This part closes the underside of a 249 g folding drone, 50,000 a year. Positions run from the point on the floor midway between the rotors: x right, y forward, z up.

- Frame edge: z 17.7, y -50.5 to 40, half-width about 25. Posts with 1.25 mm pilots end at z 11.3, at (±19.3, 18) and (±18.4, -34.4).
- Rear arms, z 7.6 to 17.4, turn about (±28, -23.5). Steady their 6.4 mm pin heads, z 6.4 to 7.4. Stop the arms open, 30.5° behind lateral, and folded, with their flank at x ±25.65, y 28.
- Support the tail on the floor: two points, 6 N each.
- Sensors look down at y -20, x 0 and ±8.5 (4.6 mm barrels), and back at x ±12, z 13.4 (5.4 mm).
- A finned sink, y -10 to 28, bottom at z 6, needs air.
- A driver must reach screws at (±17.6, -29.6).
- At the tail: a USB-C plug, its grip up to 12.35 x 6.5 mm, at x 0 close under the frame; and a lamp lens at each corner, y -49 to -45.2, z 13.1 to 17.7.

Almost everything here opens downward or at the seam, so one moulding in PC-ABS can do it all. The wall is 1 mm and the floor lies at z 4.5, which leaves 0.5 mm under the sink.

Two hollow feet, 5.6 x 12 mm at their roots, reach the floor at y -37. Round roots spread the 6 N into the thin skin.

Air enters through five slots in the chin, runs back along the fins and leaves through five slots of 22 x 2.4 mm below them.

The arm slots, the USB mouth and the lens seats are open at the seam, with ends that lean 3°, so they need no slides. Only the two rear camera holes do. One end of each arm slot stops the open arm, and a small bumper at y 28 stops the folded one.

Screws sit in 3.5 mm counterbores under the posts. Two more holes of that size let the driver through.

The USB mouth is 6.8 mm high, from a sill at z 10.9 to the frame. A sill at z 11.2 would leave 6.5 mm, and so no play over the largest grip; this one leaves 0.3 mm, shared evenly above and below when the plug's middle lies at z 14.3.

The model, in FreeCAD:

```python
"""Belly cover."""

import math
import FreeCAD as App
import Part
from FreeCAD import Vector

SIDES = (1, -1)  # right, left
WALL = 1.0
DRAFT = 0.6
SHUT_OFF = 3  # the ends of a notch lean so far, as the tool's halves shut on each other beside it
COVE = WALL / 2  # the radius where walls meet
PLAY = 0.1  # a side, between moulded pieces that slide
RUN = 0.15  # across, a moulded bore on a pin or a bought part
CLEAR = 1.8
HEAD_ROOM = 3.5
BELLY_Z, LOW_SEAM, HIGH_SEAM = 4.5, 17.7, 42
CHIN_Y, CHIN_R, CHIN_CORNER = 40, 120, 8
TAIL_SEAM, TAIL_Y, TAIL_HALF, TAIL_CORNER, TAIL_BLEND = -37.6, -50.5, 21.3, 2.5, 50
WAIST_HALF, WAIST_Y, WAIST_R, WAIST_LEAN = 24.5, 16, 800, 1.7  # at the high seam; the flanks spread toward the low one
BELLY_DRAFT, BELLY_ROUND = 3, 5


def waist(y, z=HIGH_SEAM):
    """Half the width of the flanks."""
    return WAIST_HALF - (y - WAIST_Y) ** 2 / (2 * WAIST_R) + (HIGH_SEAM - z) * math.tan(math.radians(WAIST_LEAN))


REAR_SHOULDER = [(17, -12), (22.5, -12), (33.3, -19.4), (33.5, -32.0), (21, -35.2), (17, -35.2)]
SHOULDER_CORNER, SHOULDER_EDGE, SHOULDER_DRAFT = 4, 1.8, 2.5
REAR_CAP = (12.8, 1)
HINGE_X = 28
REAR_HINGE_Y = -23.5
REAR_SWEEP = -30.5
ARM_TOP, ARM_BOTTOM, ARM_GAP = 6.8, 3.0, 0.3
ARM_DRAFT = 1.5
BEAM_OFFSET = 2.2
REAR_ROOT_HALF = 4.65
ARM_STOP_HIGH = 7.8  # the open arm's flank meets the end of its slot this far from the cheek
PIN_HEAD = (6.4, 1.0)
ARM_HIGH = ARM_TOP + ARM_BOTTOM
SLOT_HIGH = ARM_HIGH + 2 * ARM_GAP
DECK_SCREW = (17.6, -29.6)
BELLY_SCREWS, BELLY_POST_Z = [(19.3, 18), (18.4, -34.4)], 11.3  # the frame's posts on the right, and the level at which they end
EYE_BARREL, EYE_BODY = (5.4, 2.4), (6.5, 3.2)
REAR_EYE = (12, -47.8, 13.4)
DOWN_Y = -20
DOWN_PITCH = 8.5
DOWN_BARREL = 4.6
TAIL_LENS, TAIL_LENS_Z, TAIL_LENS_HALF = [(22.0, -45.2), (21.4, -49.0), (18.6, -49.0), (16.3, -42), (18.5, -42), (19.6, -45.2)], LOW_SEAM - 2.3, 2.3
USB_MOUTH = (12.6, 10.9)  # width, and level of its sill; for the 12.35 x 6.5 grip of a USB-C plug
BELLY_VENTS, BELLY_VENT, CHIN_VENT = (-6, 1, 8, 15, 22), (22, 2.4), (5, 4.5, 2, 5)
FEET, FOOT_SIZE = (11.5, -37), (5.6, 12)  # folded, it rests on these and on the front of its belly
BUMPER = (25.65, 1.6, 28)  # face, depth, y
REAR_SEAM = LOW_SEAM - ARM_GAP - ARM_TOP


def tan(degrees):
    return math.tan(math.radians(degrees))


def both(points):
    """Points of the right side, each followed by its twin on the left."""
    return [(side * x, *rest) for x, *rest in points for side in SIDES]


def left_of(way):
    return Vector(-way.y, way.x, 0)


def beyond(centre, point, distance):
    """Further out from the centre than the point."""
    return point + (point - centre).normalize() * distance


def bow(centre, start, end):
    """Three points of the short arc from start to end."""
    middle = (start - centre) + (end - centre)
    return start, centre + middle.normalize() * (start - centre).Length, end


def wire(spans):
    """Lines of two points and arcs of three, end to end."""
    return Part.Wire([Part.Arc(*s).toShape() if len(s) == 3 else Part.makeLine(*s) for s in spans])


def round_end(start, end, radius, steps=6):
    """Evenly spaced stations along a wall that ends in a round edge, each with how far the wall has come in."""
    way, step = math.copysign(1, end - start), radius * math.pi / 2 / steps
    turn, count = end - way * radius, round((abs(end - start) - radius) / step)
    arc = [(turn + way * radius * math.sin(k * step / radius), radius * (1 - math.cos(k * step / radius))) for k in range(steps)]
    return [*((start + (turn - start) * k / count, 0) for k in range(count)), *arc, (end, 0.93 * radius)]


def outline(points, z, inset=0.0):
    """A polygon at the level z, moved in by the inset. A point's third number is the radius of its corner."""
    corners = [(Vector(p[0], p[1], z), p[2] if len(p) > 2 else 0) for p in points]
    if sum(a.x * b.y - a.y * b.x for (a, _), (b, _) in zip(corners, corners[1:] + corners[:1])) < 0:
        corners.reverse()
    turns = []
    for k, (at, radius) in enumerate(corners):
        before = left_of((at - corners[k - 1][0]).normalize())
        after = left_of((corners[(k + 1) % len(corners)][0] - at).normalize())
        mitre = (before + after) * (1 / (1 + before.dot(after)))
        if radius:
            centre = at + mitre * radius
            turns.append(bow(centre, centre - before * (radius - inset), centre - after * (radius - inset)))
        else:
            turns.append((at + mitre * inset,))
    spans = []
    for k, turn in enumerate(turns):
        spans.append((turns[k - 1][-1], turn[0]))
        if len(turn) == 3:
            spans.append(turn)
    return wire(spans)


def tapered(points, start, end, angle=DRAFT):
    """A polygon, drawn from z = start to z = end and narrowing on the way."""
    return Part.makeLoft([outline(points, start), outline(points, end, abs(end - start) * tan(angle))], True, True)


def peg(d, start, end, at=(0, 0), angle=DRAFT):
    """A round boss or bore along z that has the diameter d at its narrow end."""
    high = abs(end - start)
    base, way = Vector(at[0], at[1], start), Vector(0, 0, math.copysign(1, end - start))
    if angle:
        return Part.makeCone(d / 2 + high * tan(angle), d / 2, high, base, way)
    return Part.makeCylinder(d / 2, high, base, way)


def rounded(width, length, corner=0.0, at=(0, 0)):
    x, y = at[:2]
    return [(x + i * width / 2, y + j * length / 2, corner) for i, j in ((-1, -1), (1, -1), (1, 1), (-1, 1))]


def slot(at, length, width, z, high, angle=0):
    """A slot with round ends, standing on z."""
    way = Vector(math.cos(math.radians(angle)), math.sin(math.radians(angle)), 0)
    reach, side, tip = way * ((length - width) / 2), left_of(way) * (width / 2), way * (width / 2)
    a, b = Vector(at[0], at[1], z) - reach, Vector(at[0], at[1], z) + reach
    plan = wire([(a - side, b - side), (b - side, b + tip, b + side), (b + side, a + side), (a + side, a - tip, a - side)])
    return Part.Face(plan).extrude(Vector(0, 0, high))


def pair(shape):
    return [shape, shape.mirror(Vector(0, 0, 0), Vector(1, 0, 0))]


def shoulder(corners, face, inset):
    """The right shoulder that a hinge lies in, standing on z = 0, under a face that slopes outward."""
    high, slope = face
    plan = [(x, y, SHOULDER_CORNER if x > HINGE_X else 0) for x, y in corners]
    pad = Part.makeLoft([outline(plan, z, inset + z * tan(SHOULDER_DRAFT)) for z in (-1 - inset, 2 * high)], True, True)
    low, out = [high - inset / math.cos(math.radians(slope)) - (x - HINGE_X) * tan(slope) for x in (0, 60)]
    above = Part.makePolygon([Vector(0, -60, low), Vector(60, -60, out), Vector(60, -60, 3 * high), Vector(0, -60, 3 * high), Vector(0, -60, low)])
    pad = pad.cut(Part.Face(above).extrude(Vector(0, 70, 0)))
    roof = max(pad.Faces, key=lambda f: f.CenterOfMass.z)
    return pad.makeFillet(SHOULDER_EDGE - inset, [e for e in roof.Edges if e.CenterOfMass.x > corners[0][0] + 2])


def low_plan(inset, tail, z):
    """The fuselage at the low seam: chin, flanks and a tail with corners of that radius."""
    front = CHIN_Y - CHIN_R + math.sqrt(CHIN_R**2 - WAIST_HALF**2) - inset
    seam, middle, cheek = [Vector(waist(y, LOW_SEAM) - inset, y, z) for y in (TAIL_SEAM, 0, front)]
    nose = Vector(0, CHIN_Y - inset, z)
    flank = Part.Circle(seam, middle, cheek)
    chin = Part.Circle(cheek, nose, Vector(-cheek.x, front, z))

    # the corner between flank and chin
    chin_r = CHIN_CORNER - inset
    across = chin.Center - flank.Center
    apart = across.Length
    across.normalize()
    along = ((flank.Radius - chin_r) ** 2 - (chin.Radius - chin_r) ** 2 + apart**2) / (2 * apart)
    chin_at = flank.Center + across * along + left_of(across) * math.sqrt((flank.Radius - chin_r) ** 2 - along**2)

    # the blend between flank and tail
    end = Vector(TAIL_HALF - 0.9 * inset, TAIL_Y + inset, z)
    way = (seam - end).normalize()
    inward = left_of(way)
    blend_r = TAIL_BLEND - inset
    blend_at = seam + inward * blend_r
    reach = blend_at - flank.Center
    b = reach.dot(way)
    blend_at = blend_at + way * (math.sqrt(b**2 - reach.dot(reach) + (flank.Radius - blend_r) ** 2) - b)

    # the tail's corner
    ahead = Vector(0, 1, 0)
    tail_at = end + (ahead + inward) * (tail / (1 + ahead.dot(inward)))

    points = [
        tail_at - ahead * tail,
        tail_at - inward * tail,
        blend_at - inward * blend_r,
        beyond(flank.Center, blend_at, blend_r),
        beyond(flank.Center, chin_at, chin_r),
        beyond(chin.Center, chin_at, chin_r),
    ]
    right = [
        bow(tail_at, points[0], points[1]),
        (points[1], points[2]),
        bow(blend_at, points[2], points[3]),
        bow(flank.Center, points[3], points[4]),
        bow(chin_at, points[4], points[5]),
    ]
    left = [[Vector(-p.x, p.y, p.z) for p in reversed(span)] for span in reversed(right)]
    return wire([*right, (points[5], nose, left[0][0]), *left, (left[-1][-1], points[0])])


def belly_skin(inset):
    stations = round_end(-2 - inset, LOW_SEAM - BELLY_Z - inset, BELLY_ROUND - inset)
    plans = [low_plan(inset + shrink + z * tan(BELLY_DRAFT), TAIL_CORNER - inset, z) for z, shrink in stations]
    skin = Part.makeLoft(plans, True, False, False, 8).fuse(pair(shoulder(REAR_SHOULDER, REAR_CAP, inset)))
    return skin.mirror(Vector(0, 0, 0), Vector(0, 0, 1)).translated(Vector(0, 0, LOW_SEAM))


def arm_slot():
    """The notch that the right rear arm swings in. Its end on the outer side is the stop of the open arm."""
    flank = BEAM_OFFSET + REAR_ROOT_HALF - (ARM_STOP_HIGH - (LOW_SEAM - REAR_SEAM)) * tan(ARM_DRAFT)
    stop = flank + ARM_STOP_HIGH * tan(SHUT_OFF) + 0.03
    sweep = App.Rotation(Vector(0, 0, 1), REAR_SWEEP)
    face = [Vector(HINGE_X, REAR_HINGE_Y, 0) + sweep.multVec(Vector(u, -stop, 0)) for u in (-3.5, 16)]
    rest = [(45, -20), (25.3, -20), (24.9, -11), (21, -5), (21, 3)]
    plan = [*((p.x, p.y) for p in face), *((x, REAR_HINGE_Y - y) for x, y in rest)]
    return tapered(plan, LOW_SEAM + 0.01, LOW_SEAM - SLOT_HIGH, SHUT_OFF)


def pin_socket():
    """The ring in the cover that steadies the head of a hinge pin, webbed to the shoulder's wall."""
    face, at, bore = LOW_SEAM - SLOT_HIGH, (HINGE_X, REAR_HINGE_Y), PIN_HEAD[0] + 2 * PLAY
    web = tapered(rounded(bore, 4, at=(HINGE_X + bore / 2, REAR_HINGE_Y)), face - 6, face)
    ring = peg(bore + 2 * WALL, face - 6, face, at).fuse(web)
    return ring.cut(peg(bore, face + 1, face - 7, at)).removeSplitter()


def eye_hole(x, y, z):
    return Part.makeCylinder((EYE_BARREL[0] + RUN) / 2, 31, Vector(x, y + 1, z), Vector(0, -1, 0))


def foot_shape(at, inset):
    pad = tapered(rounded(FOOT_SIZE[0] - 2 * inset, FOOT_SIZE[1] - 2 * inset, FOOT_SIZE[0] / 2 - 0.1 - inset, at), BELLY_Z + 0.5 + inset, inset, 6)
    return pad.makeFillet(max(1.2 - inset, COVE), min(pad.Faces, key=lambda f: f.CenterOfMass.z).Edges)


def footed_belly(inset):
    """The belly's skin with both feet, each on a round root."""
    skin = belly_skin(inset).fuse([foot_shape(at, inset) for at in both([FEET])])
    level = [f for f in skin.Faces if isinstance(f.Surface, Part.Plane) and abs(f.CenterOfMass.z - BELLY_Z - inset) < 0.01]
    sole = max(level, key=lambda f: f.Area)
    roots = [w for w in sole.Wires if not w.isSame(sole.OuterWire)]
    return skin.makeFillet(COVE + inset, [edge for root in roots for edge in root.Edges])


def belly_notches():
    """Open at the seam: the rear arms' slots, the USB socket's mouth and the tail lenses' seats."""
    top, seat = LOW_SEAM + 1, TAIL_LENS_Z - TAIL_LENS_HALF
    usb = tapered(rounded(USB_MOUTH[0] + 2 * (top - USB_MOUTH[1]) * tan(SHUT_OFF), 5, at=(0, TAIL_Y)), top, USB_MOUTH[1], SHUT_OFF)
    gap = PLAY / 4 + (top - seat) * tan(SHUT_OFF)
    inner, back, front = TAIL_LENS[2][0] - gap, TAIL_LENS[2][1] - gap, TAIL_LENS[0][1] + gap
    lens = tapered([(inner, back), (HINGE_X, back), (HINGE_X, front), (inner, front)], top, seat, SHUT_OFF)
    return [*pair(arm_slot()), usb, *pair(lens)]


x, y, z = REAR_EYE
seat = BELLY_POST_Z - WALL
eye_pad = tapered(rounded(EYE_BODY[0] + 1, 6, at=(x, y - 2.9)), BELLY_Z, LOW_SEAM - 0.5)
posts = [peg(HEAD_ROOM + 2 * WALL, BELLY_Z, BELLY_POST_Z, at) for at in both(BELLY_SCREWS)]
room = footed_belly(WALL).cut([*posts, *pair(pin_socket()), *pair(eye_pad)])

# the folded rear arms come to rest on these
bumper = tapered(rounded(BUMPER[1], 3, 0.5, (BUMPER[0] - BUMPER[1] / 2, BUMPER[2])), LOW_SEAM, REAR_SEAM - 1.4)
belly = footed_belly(0).fuse(pair(bumper)).cut(room)
belly = belly.cut(Part.makeBox(100, 120, 20, Vector(-50, -70, LOW_SEAM)))
belly = belly.cut([*belly_notches(), *(eye_hole(*at) for at in both([REAR_EYE]))])
belly = belly.cut([s for at in both(BELLY_SCREWS) for s in (peg(HEAD_ROOM, BELLY_Z - 1, seat, at), peg(CLEAR, seat - 1, BELLY_POST_Z + 1, at, 0))])

# air comes in at the chin, runs along the sink's fins and leaves below; three windows look down, and two holes let a driver reach the top shell's rear screws
count, pitch, wide, long = CHIN_VENT
low, high = BELLY_Z - 1, BELLY_ROUND + 1
vents = [slot((0, y), *BELLY_VENT, low, high) for y in BELLY_VENTS]
vents += [slot(((k - (count - 1) / 2) * pitch, CHIN_Y - long / 2 - 2.2), long, wide, low, high, 90) for k in range(count)]
vents += [Part.makeCylinder(DOWN_BARREL / 2 + 0.3, high, Vector(k * DOWN_PITCH, DOWN_Y, low)) for k in (-1, 0, 1)]
vents += [Part.makeCylinder(HEAD_ROOM / 2, high, Vector(*at, low)) for at in both([DECK_SCREW])]
belly = belly.cut(vents)

result = belly.removeSplitter()
Part.show(result)
```
